Under a trolley's wheel arm, this part carries the lower end of the wheel's shaft and whatever hangs below. Heights are in mm from the arm's underside, on the shaft's axis. The arm has a 47 bore, open below, with a 6204 bearing at 18 to 32 that needs holding up; a second 6204 sits at −29 to −15 and takes 980 N. Three M8 screws come down through the arm at 0°, 90° and 180° on a radius of 35. At −39 a reducer with a 60 × 2.5 spigot, or a flat encoder mount, seats; each has four M6 threads on a 75 circle at 45°; torque is 44 N m. On the rail's side (270°), from 30.75 off the axis, the rail passes 3 above the arm's underside and sinks 3.5 in dips. 240 a year.

Both bearings must share one axis, so the part is turned from C45, with its bores and spigot concentric. A 46.94 mm spigot rises into the arm's bore to 18 mm, where its rim holds the upper bearing. The lower bearing has its own seat below, against a shoulder at −15.

The body is 90 mm across, with a 15 mm flange on top for the M8 threads and an 8 mm flange at the bottom for the M6 screws. Between them it is necked to 58 mm, which leaves 5.5 mm round the bearing and room for the M6 heads. Four 11 mm holes in the top flange let these screws and their key in before the arm is fitted. A recess 60 mm wide and 3 mm deep centres the reducer.

On the rail's side the top is cut down by 5 mm. Without that the rail would run 0.5 mm into it in a dip; now 4.5 mm is left.

CAD program (FreeCAD, mm):

```python
"""Bearing housing. Its spigot holds the upper bearing in the arm; the lower one sits in it"""

import math
import FreeCAD as App
import Part
from FreeCAD import Vector

ARM_T = 35
ARM_BACK = 25.5
ARM_SCREW_R = 35
HOUSING_D, HOUSING_L, REDUCER_PCD, REDUCER_SPIGOT = 90, 39, 75, 60  # the face of a size 40 worm reducer
HOUSING_WAIST, HOUSING_RELIEF = (58, -15, -31), 5  # diameter, from, to; and room for the rail in a dip
SHAFT_SPAN = 33
RING_PRESS = 0.01
CLEAR = {3: 3.4, 4: 4.5, 5: 5.5, 6: 6.6, 8: 9, 10: 11, 12: 13.5}
Z = Vector(0, 0, 1)


def sin(a):
    return math.sin(math.radians(a))


def cos(a):
    return math.cos(math.radians(a))


def ring_of(d, count, start=0, x=0, y=0):
    return [(x + d / 2 * cos(start + k * 360 / count), y + d / 2 * sin(start + k * 360 / count)) for k in range(count)]


def half_section(*corners):
    """Half the section of a turned piece, as (diameter, z); a third number chamfers that corner."""
    points, spots = [Vector(d / 2, 0, z) for d, z, *_ in corners], []
    for k, (here, corner) in enumerate(zip(points, corners)):
        sides = (points[k - 1], points[(k + 1) % len(points)]) if len(corner) > 2 else ()
        spots += [here + (other - here).normalize() * corner[2] for other in sides] or [here]
    return Part.Face(Part.makePolygon(spots + [spots[0]]))


def drill(spots, d, depth):
    """Round holes, down from spots on the top face."""
    return [Part.makeCylinder(d / 2, depth, Vector(x, y, -depth)) for x, y in spots]


ARM_HOLES = ring_of(2 * ARM_SCREW_R, 4)[:3]
BEARING_TOP = ARM_T - 3
LOWER_BEARING = BEARING_TOP - 28 - SHAFT_SPAN
REDUCER_HOLES = ring_of(REDUCER_PCD, 4, 45)

top, seat, (waist, high, low) = BEARING_TOP - 14, LOWER_BEARING + 14, HOUSING_WAIST
housing = half_section(
    (REDUCER_SPIGOT, -HOUSING_L, 0.5), (HOUSING_D, -HOUSING_L, 1), (HOUSING_D, low), (waist, low), (waist, high), (HOUSING_D, high), (HOUSING_D, 0, 1),
    (46.94, 0), (46.94, top, 0.6), (40, top), (40, seat), (47 - RING_PRESS, seat), (47 - RING_PRESS, 3 - HOUSING_L, 0.6), (REDUCER_SPIGOT, 3 - HOUSING_L),
).revolve(Vector(0, 0, 0), Z, 360)
housing = housing.cut(Part.makeBox(HOUSING_D, HOUSING_D - ARM_BACK, HOUSING_RELIEF, Vector(-HOUSING_D / 2, -HOUSING_D, -HOUSING_RELIEF)))
housing = housing.cut(drill(ARM_HOLES, 8, -high))
housing = housing.cut(drill(REDUCER_HOLES, CLEAR[6], HOUSING_L))
housing = housing.cut(drill(REDUCER_HOLES, 11, -high))

result = housing.removeSplitter()
Part.show(result)
```
